Design the top plate for the lift-off cover of a small robot's sensor head. Schools may later stick an accessory with a 32 x 18 mm base on it, and want its place marked so that every robot looks the same.

The origin is the pan axis, with x rearward and y across.

- Cover sides: inner faces at y ±17, outer at ±20. Each has a slot for a 3 mm sheet at x −15 to 7, and their front edges are at x −44.5.
- Cover back: a 3 mm wall at x 31.5 to 34.5, whose upper edge has a tab 10 mm wide on the centre line, 3 mm high.
- The sensor below has its face at x −39 and should be covered from above.
- Loads are a few grams and the pull of a hand lifting the cover.

The plate has to cover the sensor and square up three walls. It runs from the sides' front edges to the outer face of the back wall, 79 mm long and 34 wide, in laser-cut 3 mm MDF.

A 22 mm tab on each side enters the cover sides and takes the pull of a hand. At the rear, a notch 10.2 mm wide fits over the back wall's tab and keeps that wall central. The notch is open at the plate's edge, because the plate ends flush with the wall.

The accessory's place is scored in the same laser job: a rectangle 32.5 x 19 mm, with lines 0.15 mm wide and 0.3 deep. That leaves a thin border round the base and 2.7 mm of sheet under the lines, so the plate stays whole if no accessory is fitted.

The model, in build123d:

```python
"""Head top."""

from build123d import *

CUT = Mode.SUBTRACT
DOWN = (Align.CENTER, Align.CENTER, Align.MAX)
T = 3  # MDF
PLAY = 0.2  # of a tab in its slot
SCORE_W, SCORE_DEPTH = 0.15, 0.3  # a line scored by the laser
HEAD_Y = 20
HEAD_IN = HEAD_Y - T
HEAD_FRONT = -44.5
HEAD_TOP_TAB = (-15, 7)
HEAD_BACK_X = 31.5
HEAD_BACK_KEY = 5
HEAD_SCORE_X, HEAD_SCORE_Y = (-26, 6.5), 9.5


def patch(xs, ys, mode=Mode.ADD):
    """A rectangle between two x and two y."""
    with Locations((sum(xs) / 2, sum(ys) / 2)):
        Rectangle(abs(xs[1] - xs[0]), abs(ys[1] - ys[0]), mode=mode)


def tab_slot(xs, ys):
    """The slot for a tab that fills xs by ys."""
    with Locations((sum(xs) / 2, sum(ys) / 2)):
        Rectangle(abs(xs[1] - xs[0]) + PLAY, abs(ys[1] - ys[0]) + PLAY, mode=CUT)


def both(half):
    return -half, half


def sheet(start):
    return start, start + T


def score(lines):
    """Scores straight lines, each parallel to x or y, into the top face."""
    for (x0, y0), (x1, y1) in lines:
        with Locations(((x0 + x1) / 2, (y0 + y1) / 2, T)):
            Box(abs(x1 - x0) + SCORE_W, abs(y1 - y0) + SCORE_W, SCORE_DEPTH, align=DOWN, mode=CUT)


HEAD_SCORE_CORNERS = [(HEAD_SCORE_X[i], s * HEAD_SCORE_Y) for i, s in ((0, -1), (1, -1), (1, 1), (0, 1))]
HEAD_SCORES = list(zip(HEAD_SCORE_CORNERS, HEAD_SCORE_CORNERS[1:] + HEAD_SCORE_CORNERS[:1]))

with BuildPart() as top:
    with BuildSketch():
        patch((HEAD_FRONT, HEAD_BACK_X + T), both(HEAD_IN))
        patch(HEAD_TOP_TAB, both(HEAD_Y))
        tab_slot(sheet(HEAD_BACK_X), both(HEAD_BACK_KEY))
    extrude(amount=T)
    score(HEAD_SCORES)  # seat for an accessory

result = top.part
```
